A mower's blade motor rides up and down in a round cup through a well in the sealed chassis. A flexible boot must close the gap between them at every height, against hose water (IPX6), grass and sun from below.

Datum: the common axis and the well's upper rim, z = 0, mm.

- Well: bore 104, flat rim out to 110. A clamp ring with four screws comes down to z = 1.6; it bends slightly between them.
- Cup: outside 72 at its foot, 75 at the top. Its underside travels from z = -74.5 to z = -24.5 at 3 mm/s.
- Under the cup a plate with a 47 mm hole clamps the boot to a thickness of 1.6. Four collars 5.4 across pass through, on a 61.6 circle; a round bead on the cup bites 0.4 deep.
- The lift can spare about 50 N to fold and stretch the boot.

Yearly need: 30,000.

The gap to bridge changes from 74.5 to 24.5 mm, so the boot should fold rather than stretch. Five folds between radii of 40 and 48 mm give ten flanks of 9.6 mm each, 96 mm in all if the corners were sharp. Each of the nine rounded bends between them takes off 1.5 mm, which leaves 82 mm, still more than the longest gap. Pushed together, ten walls of 1.2 mm take 12 mm, less than the shortest. The folds stay clear of both cup and well.

EPDM stands weather and bends easily. It is pressed in a shut mould, where two slides form the folds from outside; the cured boot is then stripped off the mandrel. The folds are rounded, 0.8 mm in the valleys and a wall more over the crests, so that they don't crack. Where the end flanks run into the flanges there are four hollow corners, one inside the boot and three outside. They flex too and would crack first if they were sharp, so they have a radius of 0.6 mm. The two under the upper flange lie 1 mm apart, of which their roundings take 0.92 mm; 0.8 mm as in the valleys wouldn't fit.

The lower flange is 1.6 mm thick, with four 5.8 mm holes for the collars. The upper one is 1.2 mm thick and carries a bead 0.9 mm high over the middle of the rim. The ring presses only on this bead, by (2.1 - 1.6) / 2.1 = 24%, which leaves something where the ring bends.

CAD program (CadQuery, mm):

```python
"""Boot, drawn with the cup's underside 54.5 mm below the well's upper rim. The rim lies at z = 74 here, not at z = 0."""

import math
import cadquery as cq

CUT_HEIGHT = 50
WALL = 3
GUARD_Z = 15.4
GUARD_T = 2.5
GUARD_PCD = 61.6
GUARD_EYE = 47
GUARD_COLLAR = 5.4
BOOT_T, BOOT_GAP, BOOT_R, BOOT_FOLDS, BOOT_BEND = 1.2, 1.6, (40, 48), 5, 0.8
BOOT_ROOT = 0.6  # radius in the hollow corners where the end flanks run into the flanges
BOOT_BEAD = (1.2, 0.4, 0.9)  # on the upper flange: width at its foot and at its crest, and height
CUP_Z = GUARD_Z + GUARD_T + BOOT_GAP
WELL_R = 52
WELL_Z = 124


def boot_lines():
    """The boot's inner and outer profile from the bottom up, as drawn at the cutting height."""
    low, high = CUP_Z, WELL_Z - CUT_HEIGHT
    pitch = (high - low - 2) / (2 * BOOT_FOLDS)
    folds = [(BOOT_R[k % 2], low + 1 + k * pitch) for k in range(2 * BOOT_FOLDS + 1)]
    thick = BOOT_T * math.hypot(pitch, BOOT_R[1] - BOOT_R[0]) / pitch
    # The ring presses only on a bead, which stands over the middle of the well's rim
    (foot, crest, rise), middle, top = BOOT_BEAD, WELL_R + WALL / 2, high + BOOT_T
    bead = [(middle - foot / 2, top), (middle - crest / 2, top + rise), (middle + crest / 2, top + rise), (middle + foot / 2, top)]
    inner = [(GUARD_EYE / 2, low), (BOOT_R[0] - thick / 2 - 0.4, low), *((r - thick / 2, z) for r, z in folds), (BOOT_R[0] - thick / 2 + 0.4, top), *bead]
    outer = [(GUARD_EYE / 2, low - BOOT_GAP), (BOOT_R[0] + thick / 2 - 0.4, low - BOOT_GAP), *((r + thick / 2, z) for r, z in folds), (BOOT_R[0] + thick / 2, high),
             (WELL_R + WALL, high), (WELL_R + WALL, top)]
    return inner, outer


def fold_radii(profile):
    """The radius at each corner of a profile of the boot: small in the valley of a fold and in the hollows at the flanges, a wall more over a fold's crest."""
    inner, outer = boot_lines()
    thick = outer[3][0] - inner[3][0]
    hollows = inner[1], outer[2], outer[-4], outer[-3]
    crests, valleys = (BOOT_R[0] - thick / 2, BOOT_R[1] + thick / 2), (BOOT_R[0] + thick / 2, BOOT_R[1] - thick / 2)
    folded = lambda z: CUP_Z + 2 < z < WELL_Z - CUT_HEIGHT - 2
    return [BOOT_ROOT if (r, z) in hollows else folded(z) * (BOOT_BEND + BOOT_T * (min(abs(r - c) for c in crests) < min(abs(r - v) for v in valleys))) for r, z in profile]


inner, outer = boot_lines()
profile = outer + inner[::-1]
section = cq.Sketch().polygon([*profile, profile[0]])
for point, radius in zip(profile, fold_radii(profile)):
    if radius:
        section = section.reset().vertices(cq.selectors.NearestToPointSelector((*point, 0))).fillet(radius)
section.reset()

holes = (
    cq.Workplane("XY", origin=(0, 0, CUP_Z - BOOT_GAP))
    .polarArray(GUARD_PCD / 2, 0, 360, 4)
    .circle((GUARD_COLLAR + 0.4) / 2)
    .extrude(BOOT_GAP)
)
boot = cq.Workplane("XZ").placeSketch(section).revolve(360, (0, 0, 0), (0, 1, 0)).cut(holes)

result = boot
```
